Lift arms, wheel hinges and a service latch all pivot on the same pin, so we need 1,440 a year. It joins two steel links side by side.

Datum: outer face of the first link, measured along the pin.

- First link: 0 to 25 mm, plain 30 mm bore. The pin must not turn in it. The link may be tapped beside the bore.
- Washer, bush flange and play: 25 to 29.4 mm.
- Second link: 29.4 to 54.4 mm, with a lined bush of 30 mm bore. It swings up to 70° on the pin.
- At the lift's rollers, a roller with the same bush takes the second link's place: 29.4 to 62.4 mm. It turns right round, and only 1 mm is free beyond it.
- Free room: 70 mm across and 10 mm deep before the first link; 12 mm beyond the second.
- Worst load: 48 kN across the pin, if a laden platform ever rests on its latch.
- Fitters change pins on site, by hand.

The 48 kN case picks the steel. If the first link is free to tilt, the pin bends over the full 29.4 between the links' middles: 48 x 29.4 = 1,411 N m, or 532 MPa on a 30 mm pin. Structural steel S355 would yield, and so would soft-annealed alloy steel, so it is 42CrMo4, turned from bar that is quenched and tempered to a yield of at least 650 MPa.

The shank is 29.96, so it pushes in by hand and runs freely in the bush. All turning should happen at the bush, so the pin is locked to the first link: a 60 mm flange, 6 thick, has one 6.6 hole at 23 from the axis for an M6 screw. That screw stops both turning and sliding out.

If the screw is lost, a circlip at the far end still holds, except at the lift's rollers, which cover the groove. Its groove, 28.6 in diameter, starts at 57.4, which leaves 3 for plates that come out thick. The pin ends at 62, within the free room, with a 1 mm lead-in to find the bush.

CAD program (CadQuery, mm):

```python
"""Pivot pin."""

import cadquery as cq

CLEAR = {3: 3.4, 4: 4.5, 5: 5.5, 6: 6.6, 8: 9, 10: 11, 12: 13.5, 16: 17.5}  # ISO 273 medium
LEAD_IN = 1
PIN_D, PIN_HEAD, PIN_L, KEEPER_AT = 30, (60, 6), 62, (-23, 0)
PIN_FIT = PIN_D - 0.04  # f7: it is pushed in by hand
BUSH_FLANGE = (42, 2)
LINK_T, SHIM_T, SIDE_PLAY = 25, 2, 0.4  # the washer between two links is chosen from 0.5 to 3.5 to give this play
LINK_STEP = LINK_T + SHIM_T + BUSH_FLANGE[1] + SIDE_PLAY
PIN_GRIP = LINK_STEP + LINK_T
GROOVE = (28.6, PIN_GRIP + 3, 1.6)  # DIN 471: diameter, place, width; clear of two plates at their thickest


def pin_profile():
    """Its flange is screwed to the first link, and it runs in the bush of the second."""
    head, high = PIN_HEAD
    root, at, wide = GROOVE
    return [(0, -high), (head - 2, -high), (head, 1 - high), (head, 0), (PIN_FIT, 0), (PIN_FIT, at), (root, at),
            (root, at + wide), (PIN_FIT, at + wide), (PIN_FIT, PIN_L - LEAD_IN), (PIN_FIT - 2 * LEAD_IN, PIN_L), (0, PIN_L)]


result = (
    cq.Workplane("XZ")
    .polyline([(d / 2, z) for d, z in pin_profile()])
    .close()
    .revolve(360, (0, 0, 0), (0, 1, 0))
    .copyWorkplane(cq.Workplane("XY"))
    .pushPoints([KEEPER_AT])
    .hole(CLEAR[6], PIN_HEAD[1])
)
```
